This part houses the spring leg of a steered front wheel on a snow plough robot. A 20 mm pillar turns and slides in it, 12 mm up and 6 mm down from rest. Heights are from the part's foot.
- From below: a plain bush 20 × 23 × 15 and a wiper 20 × 26 × 4, both pressed in.
- Inside: a plunger of 24.4 mm on the pillar, with a guide band 25 mm outside that works between heights 73 and 103. At full droop the plunger must land at height 23.
- On top, at 129: a cap with a plug of 24.8 mm, 23 long, sealed by an O-ring in a 25 mm bore and held by an 8 mm cross pin at 116.
- Outside: two frame plates are welded on at 15 to 21 and 66 to 72. A cup with a 32 mm bore rises round the foot, up to 14 at full bump, so the lower plate is welded on its top side only.
- Load: 660 N fore and aft at the wheel's axle, 158 below the foot at rest.
- Greased inside but not filled, as the pillar takes up 5.7 cm³ from droop to bump; salt outside. 40 a year.

The cup limits the outside to less than 32 mm and the band asks for a 25 mm bore, so the body is 30 mm outside with a 2.5 mm wall. It is turned from thick-walled S355 tube.

The foot steps inward: 26 mm for the wiper, 23 mm for the bush, then a ledge of 21 mm that the pillar still passes. This ledge does two jobs. It stops the bush from below, and its top at 23 mm catches the plunger in droop.

Welding two plates to a thin wall distorts it. The long bore and the bush's seat are therefore left 0.25 mm small and reamed after welding. The pin's hole goes through both walls. The cap's O-ring is pushed past it to its seat at 109. Sharp inner edges could cut the ring on its way, so they are rounded by 0.5 mm, after the reaming. The rounding reaches down to 111.5 and leaves the ring's seat whole.

At full bump the band presses with 660 N × 158 / 85 = 1.2 kN, 28 mm above the middle of the upper plate. That is 34 N m on 1,370 mm³, or 25 MPa.

CAD program (CadQuery, mm):

```python
"""Head tube."""

import cadquery as cq

TUBE_Z = 276
TUBE_D = 30
TUBE_H = 129
TUBE_BORE = 25
CAP_PIN = 8
CAP_PIN_Z = 392
CAP_PIN_ROUND = 0.5  # on the inner edges of the pin's hole, as the cap's O-ring is pushed past them
PILLAR_BUSH = (20, 23, 15)
WIPER = (20, 26, 4)
WIPER_SEAT, LEDGE_D, LEDGE_TOP, REAMED_FROM, REAM_STOCK = 4.5, 21, 23, 25, 0.25  # above the tube's foot; the ledge stops the bush from below and the droop from above
BUSH_SEAT = WIPER_SEAT + PILLAR_BUSH[2]
HEAD_TUBE = [(WIPER[1], 0, 0.4), (TUBE_D, 0), (TUBE_D, TUBE_H), (TUBE_BORE, TUBE_H, 0.5), (TUBE_BORE, REAMED_FROM), (TUBE_BORE - REAM_STOCK, REAMED_FROM), (TUBE_BORE - REAM_STOCK, LEDGE_TOP),
             (LEDGE_D, LEDGE_TOP), (LEDGE_D, BUSH_SEAT + 1), (PILLAR_BUSH[1] - REAM_STOCK, BUSH_SEAT + 0.5), (PILLAR_BUSH[1] - REAM_STOCK, BUSH_SEAT), (PILLAR_BUSH[1], BUSH_SEAT),
             (PILLAR_BUSH[1], WIPER_SEAT, 0.4), (WIPER[1], WIPER_SEAT)]


def chamfered(profile):
    """A half section's (diameter, z, chamfer) corners as (radius, z) points."""
    corners, points = [cq.Vector(p[0] / 2, p[1]) for p in profile], []
    for k, (p, here) in enumerate(zip(profile, corners)):
        beside = (corners[k - 1], corners[(k + 1) % len(corners)])
        points += [here + (other - here).normalized() * p[2] for other in beside] if len(p) > 2 else [here]
    return [(p.x, p.y) for p in points]


pin_z = CAP_PIN_Z - TUBE_Z
pin_hole = cq.Workplane("XZ", origin=(0, 0, pin_z)).circle(CAP_PIN / 2).extrude(TUBE_D, both=True)

result = (
    cq.Workplane("XZ")
    .polyline(chamfered(HEAD_TUBE))
    .close()
    .revolve(360, (0, 0), (0, 1))
    .cut(pin_hole)
    .edges(cq.selectors.BoxSelector((-1, -TUBE_BORE / 2, pin_z - 1), (1, TUBE_BORE / 2, pin_z + 1)))
    .fillet(CAP_PIN_ROUND)
)
```
